- Purpose: carry the single, unsteered nose wheel of a light toy airplane and soften its landings. Yearly need: 100,000.
- Datum: centre plane, on the flat of the belly; x to the right, z up.
- Above: a socket with a slot 17 mm long, 1.4 mm wide and 12 mm deep from the flat, lying across the airplane. Its flange stands 1.2 mm below the flat. A barb holds whatever crosses the slot's end.
- Below: a wheel 22 mm in diameter and 7 mm wide, its middle at x = 0, z = -22.5. The hub's bore is 1.45 mm; the hub reaches from x = -5.5 to 1.
- A press-on cap keeps the wheel on. It starts at x = 1.3 and needs 4 mm of axle.
- Load: 3.2 N at the axle, upward or rearward.
- The buyer plugs it in by hand; it gets wet.

The wheel is narrow and lightly loaded, so a leg on one side is enough, and the wheel slides on from the free end. The part is one piece of 1.2 mm stainless spring wire with three bends of 2 mm radius, all in one plane.

A square loop, 15.4 mm between its legs, fills the socket's slot, and the barb catches its top. The right leg ends at z = -1, still inside the flange, and only steadies the loop. The left one runs straight down at x = -7.7 and turns under the airplane as the axle, which ends at x = 5.3 to give the cap its 4 mm. The bend ends 0.2 mm from the hub and stops it on that side.

A rearward 3.2 N works 21.3 mm below the flange: 68 N mm / 0.17 mm³ = 400 MPa. The wheel's middle is 7.7 mm beside the leg, so the same force also twists it: 25 N mm / 0.34 mm³ = 73 MPa of shear. Together they come to √(400² + 3 × 73²) = 420 MPa, far from a lasting bend in spring-hard wire.

The model, in OpenSCAD:

```openscad
// Nose gear wire. Here z = 0 is the fuselage's parting plane, 18.5 mm above the flat of the belly.

$fn = 96;

AXIS_HEIGHT = 52;  // of the parting plane, with the wheels on the floor
WALL = 1;
BELLY_Z = -18.5;  // the flat that the belly plate and the gear sockets are glued to
WHEEL_D = 22;
WIRE_D = 1.2;
WIRE_BEND = 2;
WIRE_CHAMFER = 0.2;
LOOP_HALF = 7.7;
AXLE_Z = WHEEL_D / 2 - AXIS_HEIGHT;
HUB_OUT = 1;
RETAINER_DEPTH = 4;
END_PLAY = 0.3;
AXLE_END = HUB_OUT + END_PLAY + RETAINER_DEPTH;
GEAR_SLOT_DEPTH = 12;
LOOP_Z = BELLY_Z + GEAR_SLOT_DEPTH - WIRE_D / 2;

// [x, z] of the wire's ends and of its three corners, each a quarter turn to the left
corners = [
    [LOOP_HALF, BELLY_Z - WALL],
    [LOOP_HALF, LOOP_Z],
    [-LOOP_HALF, LOOP_Z],
    [-LOOP_HALF, AXLE_Z],
    [AXLE_END, AXLE_Z]
];

function polar(r, a) = r * [cos(a), sin(a)];

// Cross-sections along the wire: [centre, angle of the outer side, radius]
function wire_sections(path, r, bend, chamfer) = let (steps = $fn / 4) [
    [path[0], 0, r - chamfer],
    [path[0] + [0, chamfer], 0, r],
    for (i = [1:3])
        let (centre = path[i] - polar(bend * sqrt(2), 90 * i - 45))
            for (j = [0:steps])
                let (a = 90 * (i - 1 + j / steps))
                    [centre + polar(bend, a), a, r],
    [path[4] - [chamfer, 0], 270, r],
    [path[4], 270, r - chamfer]
];

module sweep(sections) {
    n = $fn;
    last = len(sections) - 1;
    points = [
        for (s = sections, k = [0:n - 1])
            let (t = 360 * k / n, p = s[0] + polar(s[2] * cos(t), s[1]))
                [p[0], s[2] * sin(t), p[1]]
    ];
    sides = [
        for (i = [0:last - 1], k = [0:n - 1])
            let (m = (k + 1) % n)
                [i * n + m, i * n + k, (i + 1) * n + k, (i + 1) * n + m]
    ];
    ends = [
        [for (k = [0:n - 1]) k],
        [for (k = [0:n - 1]) last * n + n - 1 - k]
    ];
    polyhedron(points = points, faces = concat(sides, ends), convexity = 6);
}

sweep(wire_sections(corners, WIRE_D / 2, WIRE_BEND, WIRE_CHAMFER));
```
